A fixed nut on the base of a surface grinder turns the cross handwheel's rotation into 160 mm of saddle travel. The nitrided steel screw, 3/4-10 Acme, runs 24 mm above a flat pad of 70 x 54 mm, which has M8 threads 24 mm to each side of the screw's axis; two stops on the screw, each 26 mm across and 210 mm apart face to face, end the travel on the nut; the saddle passes overhead and leaves a channel 40 mm wide and 39 mm high above the pad, with 35 mm beside it, but only 23 mm from 24 mm to the left of the screw's axis outward, where the seat of the valve block passes; way oil drips from a hole in its underside, which passes over the nut. A hand that forces the wheel against a stop, with 50 N at 66 mm radius, makes about 1.8 kN of thrust, and 60 nuts are needed a year.

The nut slides on hardened steel for the machine's whole life with only dripping oil, so it is phosphor bronze. It is milled from bar in the shape of an upside-down T and tapped.

- **Length:** 50 mm, which is the 210 mm between the stops less 160 mm of travel. Nearly 20 threads share the load: 1800 N / (19.7 x 71 mm²) = 1.3 N/mm².
- **Body:** 30 mm wide and 38 mm high. It backs the 26 mm stops all round, and passes under the saddle with 1 mm to spare.
- **Foot:** 66 x 50 x 10 mm, with two 9 mm holes. Their play lets the screw line the nut up before it is tightened.
- **Oil well:** a pocket 44 x 16 mm and 2 mm deep in the top catches the drips, and a 4 mm hole leads them into the thread. It stops 3 mm short of both ends, so the faces that meet the stops stay whole.

The model, in CadQuery:

```python
"""Cross nut."""

import cadquery as cq

SIDES = (-1, 1)
CLEARANCE = {3: 3.4, 4: 4.5, 5: 5.5, 6: 6.6, 8: 9, 10: 11, 12: 13.5}

FEED_D = 19.05
BASE_DECK = 125
BASE_HIGH = 140
CROSS_Z = 9
CROSS_NUT_LONG = 50
CROSS_NUT_FOOT = 10
CROSS_NUT_AXIS = BASE_HIGH + CROSS_Z - BASE_DECK
CROSS_NUT_OILER, CROSS_NUT_WELL = (0, 0, CROSS_NUT_AXIS + 12), (16, 14)
CROSS_NUT_SCREWS = [(s * 24, 0) for s in SIDES]
OIL_GROOVE = 4

half = [(33, 0), (33, CROSS_NUT_FOOT), (15, CROSS_NUT_FOOT), (15, CROSS_NUT_AXIS + 14)]
nut = (
    cq.Workplane("XZ")
    .polyline(half + [(-x, z) for x, z in half[::-1]])
    .close()
    .moveTo(0, CROSS_NUT_AXIS)
    .circle(FEED_D / 2)
    .extrude(CROSS_NUT_LONG / 2, both=True)
)

screws = (
    cq.Workplane("XY")
    .pushPoints(CROSS_NUT_SCREWS)
    .circle(CLEARANCE[8] / 2)
    .extrude(CROSS_NUT_FOOT)
)

# catches the oil that drips from the saddle
well = (
    cq.Workplane("XY", origin=CROSS_NUT_OILER)
    .slot2D(2 * CROSS_NUT_WELL[1] + CROSS_NUT_WELL[0], CROSS_NUT_WELL[0], 90)
    .extrude(2)
)
oil_hole = cq.Workplane("XY", origin=CROSS_NUT_OILER).circle(OIL_GROOVE / 2).extrude(-6)

result = nut.cut(screws).cut(well).cut(oil_hole)
```
